A hand lever at the back of a carriage turns the clutch shaft through 18° to free the wheels. The shaft's axis is the datum; with the clutch engaged the lever lies level.

The shaft is 8 mm and has an upright 2.5 mm pin hole, 3 mm behind the lever's inner face. A ball plunger in the wall faces that inner face, 0.5 mm away. Its 4.5 mm ball stands 26 mm from the axis, 9° below level, and pushes with 15 to 30 N. It must hold the lever both level and 18° down.

A fixed 4 mm pin, 40 mm along the lever and 9.9 mm above the axis, must stop it at level. The operator wears gloves and should need no more than 15 N. Make 600 a year, for a dusty shop.

The loads are those of a hand, so the lever is a flat S235 blank, 6 mm thick, laser cut and blackened. The hub is 16 mm across, reamed 8 mm and cross-drilled 2.5 mm at half thickness for the shaft's pin.

Two dimples, 3.6 mm across, lie 26 mm from the axis and 9° to each side of the centre line, so either one meets the ball after 18° of swing. The arm tapers outward from 12 mm wide. At the dimples it is about 14.5 mm, which leaves more than 1 mm of metal beside each.

At 40 mm the arm's upper edge is 7.9 mm above its centre line. The stop pin's underside is at the same height, so the edge itself is the stop.

The lever is 60 mm long with a 17 mm round end for a gloved finger. To start out of a 45° dimple takes about 16 N at the ball, and 16 × 26 / 51.5 = 8 N at the end, before friction.

The model, in build123d:

```python
"""Rear lever, lying on its outer face: z is the shaft's axis, the arm runs along x, and +y points down on the carriage."""

import math
from collections import namedtuple
from build123d import *

X, Y, Z = Vector(1, 0, 0), Vector(0, 1, 0), Vector(0, 0, 1)
LEAD = 0.4
POINT = 0.3  # length of a 118 degree drill point, in diameters
COARSE = {2.5: 0.45, 3: 0.5, 4: 0.7, 5: 0.8, 6: 1, 8: 1.25, 10: 1.5}
Hole = namedtuple("Hole", "kind d at along depth pitch", defaults=(0,))


def polar(r, angle):
    return r * math.cos(math.radians(angle)), r * math.sin(math.radians(angle))


def hole(kind, d, at, along, depth, pitch=0):
    return Hole(kind, d, Vector(at), Vector(along).normalized(), depth, pitch or (COARSE[d] if kind == "tap" else 0))


def cross_hole(d, z, across, way=X):
    """A pin's hole right through a hub or shaft."""
    return hole("drill", d, Z * z + way * (across / 2), -way, across + 0.5)


CLUTCH_D = 8
CLUTCH_TRAVEL = 9.5
PLATE_T = 6  # the lever's thickness
LEVER_HUB = 15
REAR_L, REAR_HUB, REAR_NECK, REAR_END = 60, 16, 12, 17  # from the axis to the tip; widths of the hub, the arm's root and the round end
SHIFTER_L = 30.4
SHIFTER_SWING = math.degrees(math.asin(CLUTCH_TRAVEL / 2 / SHIFTER_L))
DETENT_R = 26
DIMPLE_D = 3.6


def pilot(h):
    """Diameter and depth of the drill that goes before a tap or reamer."""
    if h.kind == "tap":
        return math.floor((h.d - h.pitch) * 10 + 0.51) / 10, h.depth + 2 * h.pitch
    return round(h.d - (0.2 if h.d < 13.1 else 0.5), 1), h.depth + 1


def spin(points, plane=Plane.XY, mode=Mode.ADD):
    """Revolves a closed half section (d, z) or (d, z, radius) about the plane's normal."""
    with BuildSketch(Plane(plane.origin, plane.x_dir, -plane.y_dir)) as section:
        with BuildLine():
            for a, b in zip(points, points[1:] + points[:1]):
                ends = (a[0] / 2, a[1]), (b[0] / 2, b[1])
                if math.dist(*ends) > 1e-6:
                    RadiusArc(*ends, -b[2]) if len(b) > 2 else Line(*ends)
        make_face()
    revolve(section.sketch, Axis(plane.origin, plane.z_dir), mode=mode)


def drill(holes):
    for h in holes:
        if h.kind == "seat":
            wall = [(0, -h.depth), (h.d, -h.depth), (h.d, 0), (0, 0)]
        elif h.kind == "sink":
            wall = [(0, 0), (h.d, 0), (0, h.d / 2)]
        elif h.kind in ("drill", "flat"):
            wall = [(0, -1), (h.d, -1), (h.d, h.depth), (0, h.depth + POINT * h.d * (h.kind == "drill"))]
        else:
            d, depth = pilot(h)
            mouth = [(0, -1), (h.d + 2 * LEAD, -1), (h.d + 2 * LEAD, 0), (h.d, LEAD)] if h.kind == "ream" else [(0, -1), (h.d, -1)]
            wall = [*mouth, (h.d, h.depth), (d, h.depth), (d, depth), (0, depth + POINT * d)]
        spin(wall, Plane(h.at, z_dir=h.along), Mode.SUBTRACT)


LEVER_HOLES = [hole("ream", CLUTCH_D, (0, 0, PLATE_T), -Z, PLATE_T + 1), cross_hole(2.5, PLATE_T / 2, LEVER_HUB, Y)]
DIMPLES = [(*polar(DETENT_R, s * SHIFTER_SWING), PLATE_T) for s in (-1, 1)]
REAR_HOLES = [LEVER_HOLES[0], cross_hole(2.5, PLATE_T / 2, REAR_HUB, Y), *[h for at in DIMPLES for h in (hole("drill", 1.5, at, -Z, 2.5), hole("sink", DIMPLE_D, at, -Z, 0))]]


def arm(hub, neck, wide, end, length):
    """A hub on the origin, a tapering arm along x, and a round end about length."""
    with BuildSketch() as plan:
        Circle(hub / 2)
        Polygon((0, -neck / 2), (length, -wide / 2), (length, wide / 2), (0, neck / 2), align=None)
        with Locations((length, 0)):
            Circle(end / 2)
        fillet([v for v in plan.vertices() if abs(Vector(v).length - hub / 2) < 0.01 and v.X > 0], 3)
    return plan.sketch


def rear_lever_plan():
    return arm(REAR_HUB, REAR_NECK, REAR_END, REAR_END, REAR_L - REAR_END / 2)


with BuildPart() as lever:
    extrude(rear_lever_plan(), PLATE_T, dir=Z)
    drill(REAR_HOLES)

result = lever.part
```
